Each wheel of a robotic mower is moulded in glass-filled nylon and needs a core that takes the drive from the axle, 16,000 a year, in wet grass. The axle's end is 14.95 mm in diameter with two flats 11 mm apart, which start at a shoulder; 9.5 mm outside that shoulder lies the seat of a washer, 16 or 24 mm across, pressed on by an M8 screw or nut, and the axle itself ends 0.2 mm short of this seat. The wheel's hub round the core is 28 mm across, and a jammed wheel sees 6 N m.

Nylon creeps under a clamped screw, so the core must carry the clamp force itself. It is 9.5 mm long, the full distance from shoulder to washer, and the axle's end stays 0.2 mm below its face.

The bore is 15.05 mm with flats 11.1 mm apart. That leaves 0.1 mm of play, so the wheel slides on by hand. The barrel is 19 mm across with a wall of 2 mm.

Six round lobes on the barrel key it in the nylon. At 6 N m each lobe pushes with 6,000 / 10.75 / 6 = 93 N on about 2.5 × 3.5 mm, or 11 MPa. They are 3.5 mm thick and sit at mid-length, so nylon above and below them also holds the core endways.

The shape is the same all along the press direction but for the lobes' two steps, one facing each way. With separate punches for barrel and lobes, above and below, it can be pressed and sintered in stainless steel with no machining.

CAD program (FreeCAD, mm):

```python
"""Wheel bush. The hub's screw or nut clamps it to the axle's shoulders, steel on steel; its lobes key it in the wheel.
z points outward along the axle from the wheel's outer face: the shoulders lie at z = -11, the washer's seat at z = -1.5."""

import math

import FreeCAD as App
import Part
from FreeCAD import Vector

RECESS_DEPTH = 1.5
WHEEL_HUB_L = 11
BUSH_D, BUSH_PLAY, BUSH_LOBES, LOBE_D, LOBE_T = 19, 0.1, 6, 5, 3.5  # the steel bush that is moulded into each wheel
AXLE_D = 15
AXLE_FLATS = 11
AXLE_END_D = AXLE_D - 0.05


def double_d(d, flats, z=0):
    r, y = d / 2, flats / 2
    x = math.sqrt(r**2 - y**2)
    a, b, c, e = Vector(x, -y, z), Vector(x, y, z), Vector(-x, y, z), Vector(-x, -y, z)
    edges = [
        Part.Arc(a, Vector(r, 0, z), b).toShape(),
        Part.LineSegment(b, c).toShape(),
        Part.Arc(c, Vector(-r, 0, z), e).toShape(),
        Part.LineSegment(e, a).toShape(),
    ]
    return Part.Face(Part.Wire(edges))


BUSH_L = WHEEL_HUB_L - RECESS_DEPTH
LOBE_Z = -WHEEL_HUB_L + (BUSH_L - LOBE_T) / 2


def bush_lobes():
    lobe = Part.makeCylinder(LOBE_D / 2, LOBE_T, Vector(-BUSH_D / 2, 0, LOBE_Z))
    return [lobe.rotated(Vector(0, 0, 0), Vector(0, 0, 1), i * 360 / BUSH_LOBES) for i in range(BUSH_LOBES)]


def bush_bore(z=0):
    return double_d(AXLE_END_D + BUSH_PLAY, AXLE_FLATS + BUSH_PLAY, z)


def bush_body():
    body = Part.makeCylinder(BUSH_D / 2, BUSH_L, Vector(0, 0, -WHEEL_HUB_L))
    return body.multiFuse(bush_lobes()).removeSplitter()


bush = bush_body().cut(bush_bore().extrude(Vector(0, 0, -WHEEL_HUB_L)))

result = bush.removeSplitter()
Part.show(result)
```
